Two struts hold each rotor guard of an inspection drone out from its motor pod. The guard meets concrete before the propeller does.

Positions along the strut, from the motor axis:
- 30.5 mm: M3 screw into the pod, through the pod's 2 mm plate.
- 47 mm: M3 screw into a nut in an ear of the same plate.
- 291 mm: M3 screw through the guard's lower rail, 9 mm wide, into an 8 mm post. The post is 100 mm high and carries the upper rail. Both rails are 2 mm thick.

Plate and rail lie on the strut's upper face, in one plane.

Loads: 30 N along the strut, at either rail, when the drone leans on a wall, with up to 4 N square to the plate because the guard is tilted. It hangs in the propeller's wash and at the end of a long arm, so it should be narrow and light. Yearly need: 144.

All three screws enter from below into one flat plane, so a flat bar does the job. I rout it from 6 mm epoxy glass laminate: no bending, no tooling, and about 30 g apiece.

The 30 N on the upper rail governs. It acts 106 mm above the bar's middle, which gives 3.2 N m all the way from the post to the ear. The 4 N across the plate has a lever of 244 mm from the rail to the ear, and adds 0.98 N m there. The bar is widest there, 12 mm. Less the 3.4 mm hole, 8.6 x 6 mm remains, with a section modulus of 52 mm³, so the stress is about 81 MPa.

The bar tapers to 8 mm at both ends. That leaves over 2 mm beside the end holes and less area in the wash, but the post's hole then sets the material: less the hole, 4.6 x 6 mm has 28 mm³, and 3.2 N m gives about 115 MPa. Phenolic cloth laminate would save about 8 g a strut, but breaks at about 100 MPa. Epoxy glass laminate bears about 340 MPa, nearly three times the stress. The corners are rounded by 3 mm.

CAD program (CadQuery, mm):

```python
"""Guard strut. Widest at the pod plate's ear, where a knock bends it most."""

import cadquery as cq

POD_BOSS_R = 30.5
GUARD_R = 291
STRUT_T = 6  # epoxy glass laminate; phenolic would break at the outer hole
EAR_R = 47
CLEAR = {2: 2.4, 2.5: 2.9, 3: 3.4, 4: 4.5}

edge = [(POD_BOSS_R - 4.5, 4), (EAR_R, 6), (GUARD_R + 4, 4)]
strut = (
    cq.Workplane("XY")
    .polyline([(x, -y) for x, y in edge] + edge[::-1])
    .close()
    .extrude(STRUT_T)
    .edges("|Z")
    .fillet(3)
    .faces(">Z")
    .workplane(origin=(0, 0, 0))
    .pushPoints([(POD_BOSS_R, 0), (EAR_R, 0), (GUARD_R, 0)])
    .hole(CLEAR[3])
)

result = strut
```
